Quiet running on a greased steel worm is wanted from this wheel, which slows a bed actuator's motor 28 times and passes on 9.6 N m. The worm has one right-hand start, 12.5 mm pitch diameter, 5.55 mm axial pitch, 20° flanks and a groove 3.53 mm wide at the pitch line; its axis crosses at 90°, 31 mm from the wheel's axis and 7 mm in front of the wheel's rear face. From that face, a steel hub with six straight splines (21 and 25 mm diameters, 5 mm wide) reaches 14.3 mm forward to a 27 mm shoulder, a washer lies behind, and the housing leaves 54 mm of diameter; 20,000 wheels a year.

The ratio sets 28 teeth, and 28 × 5.55 / π gives a pitch diameter of 49.5 mm, which fits the centre distance. The teeth lean by the worm's 8° lead angle.

Acetal runs quietly on greased steel but is the weaker partner, and each mesh carries 9.6 N m / 24.7 mm = 390 N. The worm's groove is wide, so the teeth are made 3.28 mm thick where half the pitch would give 2.78 mm. That leaves 0.25 mm of backlash.

The wheel is a plain disc, 53 mm over the tips and 14 mm wide, which leaves 0.3 mm before the hub's shoulder. It is turned from bar, broached and hobbed. Moulding would need a cavity that turns to release the leaning teeth. The spline bore has 0.15 mm of play, and its six flanks see only about 5 MPa.

The part in CadQuery (millimetres):

```python
"""Worm wheel."""

from math import acos, asin, cos, degrees, pi, radians, sin, tan
import cadquery as cq

MODULE = 1.75
TEETH = 28
PRESSURE = 20
BACKLASH = 0.25
WORM_D = 12.5
THICKEN = 0.75  # the plastic teeth gain what the steel thread gives up
LEAD_ANGLE = degrees(asin(MODULE / WORM_D))
WORM_LEAD = pi * MODULE / cos(radians(LEAD_ANGLE))
WHEEL_D = TEETH * WORM_LEAD / pi
WHEEL_TIP = WHEEL_D + 2 * MODULE
WHEEL_W = 14
SPLINES, SPLINE_MINOR, SPLINE_MAJOR, SPLINE_W, SPLINE_PLAY = 6, 21, 25, 5, 0.15  # ISO 14 straight spline


def spline_bore(play=0):
    slot = cq.Workplane("XY").rect(2 * SPLINE_MAJOR, SPLINE_W + play).extrude(WHEEL_W)
    slots = slot
    for i in range(1, SPLINES // 2):
        slots = slots.union(slot.rotate((0, 0, 0), (0, 0, 1), i * 360 / SPLINES))
    major = cq.Workplane("XY").circle((SPLINE_MAJOR + play) / 2).extrude(WHEEL_W)
    minor = cq.Workplane("XY").circle((SPLINE_MINOR + play) / 2).extrude(WHEEL_W)
    return slots.intersect(major).union(minor)


def tooth_gap():
    """A right-hand involute gap on +X."""
    pitch_r, width = WHEEL_D / 2, WHEEL_W + 0.4
    twist = degrees(width * tan(radians(LEAD_ANGLE)) / pitch_r)

    def involute(r):
        angle = acos(min(1, pitch_r * cos(radians(PRESSURE)) / r))
        return tan(angle) - angle

    def flank(r, side):
        angle = side * (pi / TEETH / 2 + (BACKLASH - THICKEN) / WHEEL_D + involute(r) - involute(pitch_r)) - radians(twist) / 2
        return (r * cos(angle), r * sin(angle))

    left, right = [
        [flank(pitch_r + MODULE * k, side) for k in (-1.25, -0.8, -0.4, 0, 0.4, 0.8, 1.2)]
        for side in (1, -1)
    ]
    return (
        cq.Workplane("XY", origin=(0, 0, (WHEEL_W - width) / 2))
        .moveTo(*left[0])
        .spline(left[1:], includeCurrent=True)
        .lineTo(*right[-1])
        .spline(right[-2::-1], includeCurrent=True)
        .close()
        .twistExtrude(width, twist)
    )


# Cut from bar, since moulded helical teeth need a cavity that turns
gap = tooth_gap().val()
gaps = (
    cq.Workplane("XY")
    .polarArray(0, 180 / TEETH, 360, TEETH)
    .eachpoint(lambda loc: gap.moved(loc))
)
wheel = (
    cq.Workplane("XY")
    .circle(WHEEL_TIP / 2)
    .extrude(WHEEL_W)
    .cut(spline_bore(SPLINE_PLAY))
    .cut(gaps)
)

result = wheel
```
